Two air pressure switches, 84 mm across and 120 g each, have to hang below a machinery shelf in an air conditioner where a technician can reach them from the front; 300 sets a year. With the left switch's axis as x = 0, the switches' back plane as y = 0 and the shelf's underside as z = 0, the switches sit at x = 0 and 114, z = -121, each with two screw holes 15 mm either side of its axis; the shelf has 5.3 mm holes at x = 32 and 72, y = 60, for screws put in from above, and its front edge hangs down to z = -42 just ahead of the back plane. A refrigerant pipe comes through the shelf at x = 121, y = 26 in a rubber grommet 26 mm across, and the compressor above makes everything shake a little.

The switches weigh next to nothing, so the bracket needs stiffness against shaking, not strength. An angle of 2 mm galvanised steel does it, laser-cut and bent once.

The upper leg runs 75 mm back under the shelf. Its two holes are 3.8 mm, so the screws from above cut their thread in it and no nut is needed. The front leg hangs 140 mm, which takes the switches well below the shelf's edge and leaves 19 mm of sheet under their screws. Those pass from behind through 5.3 mm holes into the plastic.

At 176 mm wide the plate holds both pairs of screws. Its right end would foul the grommet, so a 30 mm notch, open to that side, leaves 2 mm round it.

The model, in FreeCAD:

```python
"""Sensor plate.

x = 0 is the plate's middle, 47 mm to the right of the left switch's axis; y = 0 and z = 0 are the brief's.
The constants give places in the whole cabinet, where the plate's origin lies at X, Y, Z.
"""

import FreeCAD as App
import Part
from FreeCAD import Vector

T = 2  # sheet gauge; the inside bend radius is one thickness
CLEAR = 5.3
PILOT = 3.8
FRONT = 58
SHELF_Z = 1823
SHELF_T = 3
SHELF_Y = FRONT + T
SENSOR_X = (-726, -612)
SENSOR_Z = 1699
GAS_Y = 92
DRIER_X = -605

SENSOR_PLATE = (sum(SENSOR_X) / 2 - 10, SHELF_Y + 2 * SHELF_T, SHELF_Z - SHELF_T)
X, Y, Z = SENSOR_PLATE

SCREWS = {
    "sensor plate": [(x, 60) for x in (-15, 25)],
    "sensors": [(s - X + x, SENSOR_Z - Z) for s in SENSOR_X for x in (-15, 15)],
}

profile = [(0, 0), (75, 0), (75, -T), (T, -T), (T, -140), (0, -140), (0, 0)]
plate = Part.Face(Part.makePolygon([Vector(-176 / 2, y, z) for y, z in profile]))
plate = plate.extrude(Vector(176, 0, 0))
for middle, radius in ((Vector(0, 0, 0), 2 * T), (Vector(0, T, -T), T)):
    bend = [e for e in plate.Edges if e.CenterOfMass.isEqual(middle, 1e-4)]
    plate = plate.makeFillet(radius, bend)

# clears the liquid line's grommet
x, y, r = DRIER_X + 20 - X, GAS_Y - Y, 30 / 2
start = Vector(x - 40 / 2, y - r, -2 * T)
end = Vector(x - 40 / 2, y + r, -2 * T)
sides = Part.makePolygon([start, Vector(x, y - r, -2 * T), Vector(x, y + r, -2 * T), end])
arc = Part.Arc(end, Vector(x - 40 / 2 - r, y, -2 * T), start).toShape()
notch = Part.Face(Part.Wire(sides.Edges + [arc])).extrude(Vector(0, 0, 4 * T))

shelf_holes = [
    Part.makeCylinder(PILOT / 2, 4 * T, Vector(x, y, -2 * T))
    for x, y in SCREWS["sensor plate"]
]
sensor_holes = [
    Part.makeCylinder(CLEAR / 2, 4 * T, Vector(x, -2 * T, z), Vector(0, 1, 0))
    for x, z in SCREWS["sensors"]
]

result = plate.cut([notch] + shelf_holes + sensor_holes)
Part.show(result)
```
